A laboratory pump's housing is closed from below by a removable floor tray. Four of these pieces, fixed inside the side walls, receive the tray's screws.
- The side wall is flat 3 mm steel. The piece is joined to its inner face, and no mark may show outside.
- The tray is 1.2 mm sheet and lies flat against the piece's underside.
- One M4 × 8 screw comes up through the tray. Its axis is 9 mm from the wall's inner face. It needs a fixed thread, because nobody can hold a nut inside the closed housing.
- The pump weighs up to 6 kg and stands on feet under the tray, so each piece carries about 15 N, and more when the pump is set down hard.
- The joint to the tray must conduct, for protective earth.
- Needed: 4,000 a year.

A small angle does this job: one leg against the wall, one over the tray. I cut it from 1.2 mm DC01 and bend it once, at an inside radius of 1.2 mm. Both legs are 20 mm long and the piece is 18 mm wide, which gives the upright leg enough flat area for spot welds. These leave the outside of a 3 mm wall clean.

Sheet of 1.2 mm is too thin to tap for M4, so the lower leg has a 5.4 mm hole for a clinch nut. The hole's centre is 9 mm from the outer face of the upright leg. The flat ends 6.6 mm from that centre, and the nut's radius is about 4 mm, so it seats 2.6 mm clear of the bend. The nut goes in before welding, while the piece can still be put in a press. The contact face is masked when the housing is powder coated, so that it meets the tray metal to metal. The nut's thread is plugged for the coating, or powder would clog it.

The part in FreeCAD (millimetres):

```python
"""Foot lug. The origin is on the screw's axis, at the tray's upper face; the wall's inner face is at y = 9."""

import FreeCAD as App
import Part
from FreeCAD import Vector

SHEET = 1.2
LUG_W, LUG_L, LUG_X = 18, 20, 9
LUG_SKIN = [(LUG_X - LUG_L, SHEET), (LUG_X - SHEET, SHEET), (LUG_X - SHEET, LUG_L)]
CLINCH_HOLE = {3: 4.2, 4: 5.4}


def round_bend(shape, y, z, radius):
    """Round the edge along X that passes through y, z."""
    middle = Vector(0, y, z)
    edges = [e for e in shape.Edges if (e.CenterOfMass - middle).Length < 1e-4]
    return shape.makeFillet(radius, edges)


# Section of the bent sheet; the metal lies below and behind its skin.
outline = LUG_SKIN + [(LUG_X, LUG_L), (LUG_X, 0), (LUG_X - LUG_L, 0)]
points = [Vector(-LUG_W / 2, y, z) for y, z in outline]
section = Part.Face(Part.makePolygon(points + points[:1]))
lug = section.extrude(Vector(LUG_W, 0, 0))

lug = round_bend(lug, LUG_X - SHEET, SHEET, SHEET)
lug = round_bend(lug, LUG_X, 0, 2 * SHEET)

hole = Part.makeCylinder(CLINCH_HOLE[4] / 2, 3 * SHEET, Vector(0, 0, -SHEET))
result = lug.cut(hole)
Part.show(result)
```
